The lift-off middle cover of a tug is a 2 mm steel arch. If its roof sags, its sides spread off the frame. Two ribs across the inside, 100 apart, are to prevent that.

Datum: centre line and ground. The inside of the cover is flat at 312 out to ±110, then falls 0.182 mm per mm to the sides, whose inner faces are at ±250.5. The sides stand on the frame and carry the ends. Below, a battery's lid reaches up to 254. Its handle stands higher, but between the two ribs.

Somebody may put a foot on the flat part: 800 N, shared by both ribs. The cover is lifted off by hand, so weight counts, and fingers get near the lower edge. We need 160 a year.

Each rib is a beam on two supports 501 apart with 400 N on it. A flat plate on edge is the lightest answer: 2 mm S235, laser-cut to the cover's inside shape and welded under the roof, which also keeps its upper edge from buckling.

The lower edge is straight, at 280. That gives 32 of depth in the middle, where 400 × 501 / 4 makes 50 N m and, with the edges rounded, 148 MPa. With the foot at the end of the flat part, the stress is highest further out, where the rib gets shallow. It reaches about 190 MPa near ±215, under the 235 of the steel, and the roof sheet isn't even counted. There is thus no depth to give away, although 26 remain to the battery's lid.

The corners are rounded by 2.5, for the cover's bends. That doesn't protect fingers: as the laser leaves it, the lower edge is square over its whole length and can cut them. So the plate's edges are rounded by 0.5 on both sides before the ribs are welded in. An edge-rounding machine takes the whole outline, and the upper edge keeps a flat 1 wide to lie against the roof. The ribs are coated together with the cover.

The part in OpenSCAD (millimetres):

```openscad
// Cover rib. Keeps the roof from sagging, and so the cover's sides from spreading off the frame.

$fn = 96;

HALF = 252.5;
ROOF_Z = 314;
SHOULDER_Z = 288;
CREASE_Y = 110;
COVER_T = 2;
RIB_Z = 280;
RIB_R = 2.5;
EDGE_R = 0.5;  // for fingers at the lower edge

SLOPE = atan((ROOF_Z - SHOULDER_Z) / (HALF - CREASE_Y));

// One half of the middle cover's outside as [y, z], down to that height, moved in by inset.
function cover_arch(low, inset) = [
    [HALF - inset, low + inset],
    [HALF - inset, SHOULDER_Z - inset * tan(45 - SLOPE / 2)],
    [CREASE_Y - inset * tan(SLOPE / 2), ROOF_Z - inset],
];

// A corner of the rib: a disc with both rims rounded.
module corner() {
    rotate_extrude()
        hull() {
            translate([0, -COVER_T / 2])
                square([RIB_R - EDGE_R, COVER_T]);
            for (side = [-1, 1])
                translate([RIB_R - EDGE_R, side * (COVER_T / 2 - EDGE_R)])
                    circle(EDGE_R, $fn = 32);
        }
}

module rib() {
    rotate([90, 0, 90])
        hull()
            for (p = cover_arch(RIB_Z - COVER_T, COVER_T + RIB_R), side = [-1, 1])
                translate([side * p[0], p[1], 0])
                    corner();
}

rib();
```
